The top of a press cylinder needs a closure that also takes its oil connections. Pressure reaches 669 bar, which lifts the closure with 209 kN.

Datum is the upper end of the barrel. The barrel is of 42CrMo4, 80 mm outside and 63 mm in the bore, with a 63.6 mm recess in its last 8 mm. It is joined to your part permanently, around its outer edge. The returning piston must stop against your part 4 mm below the datum.

A return spring, 35 mm across, hangs from an anchor that seats 27 mm above the datum. The anchor has an M8 stud, 11 mm long, drilled through to lead oil to the gauge.

Dealers stock G1/4, so use it for the gauge, upward on the axis, and for the hose, to the right at 20 mm. The hose fitting seals on a flat 22 mm across. A tubular spanner has to pass over everything but the fittings, so stay within 82 mm. 1,500 a year.

Under pressure the barrel grows by about 0.035 mm on its radius: (218 − 0.3 × 109) MPa / 210 GPa × 40 mm. A solid lid would hold its end back and bend the seam. So the cap is hollow, 57 mm inside at the seam, and swells too. Its wall sees √3 × 66.9 × 1.97 / 0.97 = 235 MPa there, away from the ports.

It is turned from 80 mm S355 bar, which welds well, and drilled and tapped on the mill. The barrel's 42CrMo4 hardens beside a weld and can crack, so the joint is preheated, and tempered before the bore is honed. The bevelled edge makes a full-depth seam with the barrel: 209 kN over 1,749 mm² is 120 MPa. A 4 mm spigot centres the cap, backs the weld and stops the piston.

Above, the hollow narrows to 40 mm, 2.5 mm clear of the spring. The height is 27 mm to the anchor's seat, 10 of M8 thread and 16 of gauge port, 53 mm in all.

The hose port's flat is sunk 2 mm into the side. Its lower edge stays 2.5 mm above the seam's bevel.

CAD program (FreeCAD, mm):

```python
"""Barrel cap."""

from math import radians, tan

import FreeCAD as App
import Part
from FreeCAD import Vector

BARREL_D = 80
CAP_H, CAP_PORT_Z, CAP_PORT_X = 53, 20, 38
CAP_SPIGOT = 4
REGISTER_D = 63.6
ROOT_D, ROOT_GAP, BEVEL_L = REGISTER_D + 1, 2, 4.5  # the seam is welded right through, with the cap's spigot as backing
SKIRT_D, SKIRT_CONE, DOME_D, DOME_Z, DOME_CORNER = 57, (3, 11), 40, 27, 3  # the cap is hollow, so that it swells with the barrel at the seam
STUD_L = 11
G14, G14_PITCH, G14_CORE, G14_DEPTH = 13.16, 1.337, 11.8, 13  # G1/4 port, ISO 228
DOWN = Vector(0, 0, -1)
LEFT = Vector(-1, 0, 0)
CAP_HOLES = {
    "gauge port": (Vector(0, 0, CAP_H), DOWN, G14_CORE, 16, (G14, G14_PITCH, G14_DEPTH)),
    "anchor stud": (Vector(0, 0, DOME_Z + STUD_L - 1), DOWN, 6.8, STUD_L + 4, (8, 1.25, STUD_L + 2)),
    "port seat": (Vector(BARREL_D / 2, 0, CAP_PORT_Z), LEFT, 22, BARREL_D / 2 - CAP_PORT_X, None),
    "hose port": (Vector(CAP_PORT_X, 0, CAP_PORT_Z), LEFT, G14_CORE, 15.5, (G14, G14_PITCH, G14_DEPTH)),
    "hose passage": (Vector(CAP_PORT_X, 0, CAP_PORT_Z), LEFT, 5.5, CAP_PORT_X - DOME_D / 2 + 2, None),
}


def drill(body, at, along, d, depth, thread=None):
    body = body.cut(Part.makeCylinder(d / 2, depth, at, along))
    if thread:
        body = body.cut(Part.makeCylinder(thread[0] / 2, thread[2], at, along))
    return body


def point_of(d):
    """Length of the 140 degree point on drills under 6; larger ones are flat-bottomed."""
    return d / 2 * tan(radians(20)) if d < 6 else 0


def drill_all(body, table):
    for mouth, way, d, depth, thread in table.values():
        body = drill(body, mouth, way, d, depth, thread)
        if point_of(d):
            body = body.cut(Part.makeCone(d / 2, 0, point_of(d), mouth + way * depth, way))
    return body


# half section as (diameter, height), on the side away from the hose port
section = [
    (SKIRT_D, -CAP_SPIGOT),
    (REGISTER_D - 0.1, -CAP_SPIGOT),
    (REGISTER_D - 0.1, 0),
    (ROOT_D, 0),
    (ROOT_D, ROOT_GAP),
    (BARREL_D, ROOT_GAP + BEVEL_L),
    (BARREL_D, CAP_H - 1.5),
    (BARREL_D - 2 * 1.5, CAP_H),
    (0, CAP_H),
    (0, DOME_Z),
    (DOME_D - 2 * DOME_CORNER, DOME_Z),
    (DOME_D, DOME_Z - DOME_CORNER),
    (DOME_D, SKIRT_CONE[1]),
    (SKIRT_D, SKIRT_CONE[0]),
]
points = [Vector(-d / 2, 0, z) for d, z in section]
profile = Part.Face(Part.makePolygon(points + points[:1]))
cap = profile.revolve(Vector(0, 0, 0), Vector(0, 0, 1), 360)

result = drill_all(cap, CAP_HOLES).removeSplitter()
Part.show(result)
```
